Each fork of a pallet truck rides on two small rollers held between a pair of rocking side plates. Design the axle for one roller.
- Load 3.3 kN, with knocks from floor joints.
- The roller turns on two ball bearings, 20 mm bore and 14 mm wide, their centres 56 mm apart.
- The side plates are 9.5 mm thick and 36 mm high, with 20.03 mm holes. Their inner faces are 72 mm apart, and 1 mm shims fill the gap to the bearings.
- Nothing may stand out beyond the plates' outer faces, 91 mm apart, as an arm swings just beside them.
- The axle must not turn or creep sideways.
- Fitters change rollers with hand tools.
- Dusty indoor floors. 800 a year.

The bearings fix the diameter at 20 mm. Each passes 1.65 kN, 12.8 mm from the middle of its side plate. That is 21 N m on a section modulus of 785 mm³, or 27 MPa, which leaves plenty for knocks.

There is no room for a head or a nut, so the axle is a plain pin, 91 mm long and flush with the plates. A 4 mm cross hole, 40.8 mm from the middle, lies in the centre of one plate's thickness. A spring pin driven through the plate's height stops the axle both turning and creeping, and a punch drives it out again.

The hole is hidden once the axle is in. A 1.5 mm deep slot across the far end lies in line with it, so a screwdriver turns the axle until the holes meet.

It is turned from 42CrMo4, induction hardened against wear in the plates, and ground to fit the bearings. Both ends have 1 mm chamfers.

The model, in CadQuery:

```python
"""Roller axle."""

import cadquery as cq

WALL = 9.53
ROLLER_W = 70
SPACER_T = 1
TANDEM_IN = ROLLER_W / 2 + SPACER_T
PIN_D = 20
PIN_CHAMFER, CROSS_HOLE, PIN_SLOT = 1, 4, (3.175, 1.5)

diameter, length, cross = PIN_D, 91, TANDEM_IN + WALL / 2

pin = (
    cq.Workplane("XY")
    .circle(diameter / 2)
    .extrude(length / 2, both=True)
    .faces("<Z or >Z")
    .edges()
    .chamfer(PIN_CHAMFER)
)

cross_hole = (
    cq.Workplane("YZ")
    .center(0, cross)
    .circle(CROSS_HOLE / 2)
    .extrude(diameter, both=True)
)

slot = (
    cq.Workplane("XY", origin=(0, 0, -length / 2))
    .rect(2 * diameter, PIN_SLOT[0])
    .extrude(PIN_SLOT[1])
)

result = pin.cut(cross_hole).cut(slot)
```
